Design the inner clamp for a cabinet's rear window. A 4 mm polycarbonate pane lies inside a 1.5 mm steel panel, and this part presses it there from within. Seen from inside, with the opening's lower right corner as zero, the opening is 458 wide and 792 high, but only 732 high over its left 134 mm; its corners are R25. The pane laps it by 28 all round. Ten M4 screws come in from outside at (14 and -472; 40, 370 and 700), (-228, -14), (-388, 746), (-268, 806) and (-38, 806). An upright stands 82 to the left of the opening and a deck lies 50 below it. A hand may push the pane inward with 150 N. The screws must be undone from outside alone. 25 a year.

The pane needs even pressure on its lap and threads that nobody has to hold from inside. A flat ring with the pane's own outline does it: 514 x 848 outside, the opening's shape inside, so a band 28 wide that hides nothing of the view.

I cut it from 3 mm S235 by laser. The stepped corner costs nothing that way, and a pressing tool for 25 a year would never pay. The ten holes are drilled 5.4 mm for M4 clinch nuts, on the middle of the band, so the screws turn from outside with no loose nuts.

The longest gap between screws is on the sides, 330 mm. Spread round the 2,500 mm edge, 150 N is 0.06 N/mm. Over that gap it bends the band by about 650 N mm, or 16 MPa in a 28 x 3 section. But a hand can also push right beside the edge, midway between two side screws, and then nearly all 150 N falls on one gap. Held at both screws, the band alone would see 150 x 330 / 8 = 6,200 N mm. In 2 mm DC01 that would be 410 MPa at the screws, where the holes leave 22.6 mm of its width, and DC01 may yield from 140; the pane takes a share, but it is softer than the band. So the ring is 3 mm S235, which brings this to 183 MPa against a yield of 235. Even if the screws held it only half as stiffly, the middle of the gap would see 9,300 N mm, or 221 MPa. The screws must be M4 x 12 to reach through the nuts, as panel, pane, ring and nut come to 10.5 mm. The ring stays 54 mm clear of the upright and 22 above the deck.

CAD program (CadQuery, mm):

```python
"""Window frame."""

import cadquery as cq

BOTH = (-1, 1)
CLINCH = {3: (4.2, 6.3, 1.5), 4: (5.4, 7.9, 2), 5: (6.4, 8.7, 2), 6: (8.7, 11, 4)}  # self-clinching nuts: hole, body, height


def pair(x, y, centre=(0, 0)):
    return [(centre[0] + s * x, centre[1] + s * y) for s in BOTH]


RING_T = 3  # the ring is S235: a hand beside the edge would bend a thinner one
WINDOW_X = (-490, -32)
WINDOW_Z = (880, 1672)
WINDOW_NOTCH = (-356, 1612)
WINDOW_R = 25
WINDOW_LAP = 28
WINDOW_HOLES = [*[(x, z) for x in (WINDOW_X[0] - WINDOW_LAP / 2, WINDOW_X[1] + WINDOW_LAP / 2) for z in (920, 1250, 1580)],
                (-260, WINDOW_Z[0] - WINDOW_LAP / 2), (-420, WINDOW_NOTCH[1] + WINDOW_LAP / 2), *pair(115, 0, (-185, WINDOW_Z[1] + WINDOW_LAP / 2))]


def window_prism(grow):
    """The window about its lower right corner, with the step in its upper edge."""
    left, top = WINDOW_X[0] - WINDOW_X[1] - grow, WINDOW_Z[1] - WINDOW_Z[0] + grow
    step, shelf = WINDOW_NOTCH[0] - WINDOW_X[1] - grow, WINDOW_NOTCH[1] - WINDOW_Z[0] + grow
    return (
        cq.Workplane("XY")
        .polyline([(left, -grow), (grow, -grow), (grow, top), (step, top), (step, shelf), (left, shelf)])
        .close()
        .extrude(RING_T)
        .edges("|Z")
        .fillet(WINDOW_R)
    )


holes = (
    cq.Workplane("XY")
    .pushPoints([(x - WINDOW_X[1], z - WINDOW_Z[0]) for x, z in WINDOW_HOLES])
    .circle(CLINCH[4][0] / 2)
    .extrude(RING_T)
)

result = window_prism(WINDOW_LAP).cut(window_prism(0)).cut(holes)
```
